- Steers one side of a 15 kg battery into its guide rail while someone pushes it in, half blind, through the rear of a robot's chassis.
- Datum: the rail's mouth, on the battery's centreline, at floor level.
- The battery's foot is 14 mm high, and its edge runs 182 mm from the centreline. The rail's inner face stands at 184 mm.
- The battery may arrive up to 15 mm off line.
- Room: the chassis wall is 252 mm from the centreline, and the chassis ends 288 mm behind the mouth. Ears at the battery's rear end pass 22 mm above the floor.
- The floor is 3 mm steel, and welding is allowed.
- Load: hand force and sliding wear at each battery change.
- 40 pieces a year, for left and right sides alike.

The shape is a flat ramp lying on the floor, so I cut it from 8 mm S235 plate by laser, with no folding, and it can be welded down. At 8 mm it stays below the top of the 14 mm foot, so only the foot's edge rubs on it.

From the rear, the guiding edge closes in by 20 mm over 130 mm, an angle of about 9°. That catches more than the 15 mm asked and turns a push into a gentle sideways nudge. The last 39 mm run straight, 183 mm from the centreline. This is 1 mm tighter than the rail, so the foot can't catch on the rail's end.

The piece is 169 mm long and starts 1 mm behind the mouth. At its thin end 8 mm of width remain. Corners are rounded by 2 mm. Both faces are alike, so turning it over makes the piece for the other side.

The model, in FreeCAD:

```python
"""Battery wedge."""

import FreeCAD as App
import Part
from FreeCAD import Vector

WEDGE = (170, 20)
WEDGE_T = 8


def make_battery_wedge():
    """Lies on the floor behind a rail, and steers the battery's foot into it.

    The origin is at the rail's mouth, 183 mm from the battery's centreline and 4 mm above the floor; X points into the rail, Y away from the battery."""
    length, flare = WEDGE
    points = [(-1, 0), (-40, 0), (-length, flare), (-length, flare + 8), (-1, flare + 8)]
    outline = Part.makePolygon([Vector(x, y, -WEDGE_T / 2) for x, y in [*points, points[0]]])
    wedge = Part.Face(outline).extrude(Vector(0, 0, WEDGE_T))
    upright = [e for e in wedge.Edges if abs(e.CenterOfMass.z) < 0.001]
    return wedge.makeFillet(2, upright)


result = make_battery_wedge()
Part.show(result)
```
